Design the fixed axle for a free-running pneumatic wheel; two per machine, 40 a year.

The wheel turns between two fork plates, each 8 mm thick with a 20.3 mm hole, and 120 mm apart inside. From one plate to the other come a 20 mm spacer, a 6204 bearing (20 mm bore, 14 mm wide), a 52 mm spacer, a second 6204 and a 20 mm spacer. Outside each plate lies a 3 mm washer, with a 21 mm bore on the outboard side and 17 mm on the inboard side. An M16 lock nut, 16 mm high, goes on inboard, where room is tight.

The stack is to be clamped with 40 kN. The wheel carries 2 kN, and 4 kN in a pothole. Expect water, salt and grit. A fitter must be able to take the wheel off with two spanners.

Both bearings and both plates should sit on plain metal, never on thread. The shank is therefore 19.97 mm in diameter and 137 mm long. It ends 2 mm inside the far plate's outer face, so that the nut clamps the stack and not the shoulder. Ending 0.5 mm inside would be too little: the outboard washer may be 0.3 mm thin, each bearing 0.12 mm and each plate about 0.3 mm, 1.1 mm in all, and the shoulder would then stand 0.6 mm proud and take the clamp. At 2 mm it stays 0.9 mm inside, and the far plate still sits on 5 mm of full shank.

In a pothole each bearing puts 2 kN on the shank, 31 mm from the middle of the fork plate. That is 62 N·m, or 79 MPa in 20 mm. The clamp asks for more: at the 13 mm relief before the thread, 40 kN gives about 300 MPa. Mild steel would yield there, so the axle is 42CrMo4. It is zinc-plated against water and salt, and the shank's 19.97 mm is its size over the zinc.

It is turned from 30 mm hexagon bar against the tailstock. The bar's own flats remain as a 12.5 mm head for the spanner, so no milling is needed. The M16 end reaches 162 mm from the head, 4 mm past the nut.

The part in build123d (millimetres):

```python
"""Axle."""

from functools import cache
from build123d import *

FORK_GAP = 60
FORK_T = 8
AXLE_D = 20
AXLE_L, AXLE_THREAD, AXLE_RELIEF, AXLE_PLAY, AXLE_WASHER = 162, 16, (13, 4), 0.03, 3
X, Y, Z = Vector(1, 0, 0), Vector(0, 1, 0), Vector(0, 0, 1)
WAY = {"x": X, "y": Y, "z": Z}


def across(axis, level):
    """The sketch plane square to an axis; it reads (y, z), (x, z) or (x, y)."""
    return {"x": Plane.YZ.offset(level), "y": Plane.XZ.offset(-level), "z": Plane.XY.offset(level)}[axis]


def pull(sketch, axis, span, mode=Mode.ADD):
    extrude(sketch.sketch, max(span) - min(span), dir=WAY[axis], mode=mode)


def hexagons(axis, span, flats, centres=((0, 0),), mode=Mode.ADD):
    with BuildSketch(across(axis, min(span))) as s:
        with Locations(*centres):
            RegularPolygon(flats / 2, 6, major_radius=False)
    pull(s, axis, span, mode)


def turned(profile, mode=Mode.ADD):
    """A profile of (diameter, z) revolved about z; a third number is a radius."""
    with BuildSketch(Plane.XZ) as s:
        Polygon(*[(c[0] / 2, c[1]) for c in profile], align=None)
        for c in profile:
            if len(c) == 3:
                fillet(s.vertices().sort_by_distance((c[0] / 2, c[1], 0))[0], c[2])
    revolve(s.sketch, Axis.Z, mode=mode)


AXLE_SHANK = AXLE_WASHER + 2 * (FORK_GAP + FORK_T) - 2  # ends inside the far plate, even if the stack comes out 1.1 short


def axle_profile():
    seat, (root, width) = AXLE_D - AXLE_PLAY, AXLE_RELIEF
    return [(0, 0), (seat, 0), (seat, 1 - AXLE_SHANK), (seat - 2, -AXLE_SHANK), (root, -AXLE_SHANK), (root, -AXLE_SHANK - width), (AXLE_THREAD, -AXLE_SHANK - width), (AXLE_THREAD, 1.5 - AXLE_L), (AXLE_THREAD - 3, -AXLE_L), (0, -AXLE_L)]


@cache
def make_axle():
    """Its plain shank carries both bearings and both fork plates."""
    with BuildPart() as p:
        hexagons("z", (0, HEXAGON[AXLE_D][1]), HEXAGON[AXLE_D][0])
        turned(axle_profile())  # M16 on the end
    return p.part


HEXAGON = {4: (7, 2.8, 3.2), 5: (8, 3.5, 4.7), 8: (13, 5.3, 6.8), 10: (16, 6.4, 8.4), 12: (18, 7.5, 10.8), 16: (24, 10, 14.8), 20: (30, 12.5, 18)}  # flats, head, nut

result = make_axle()
```
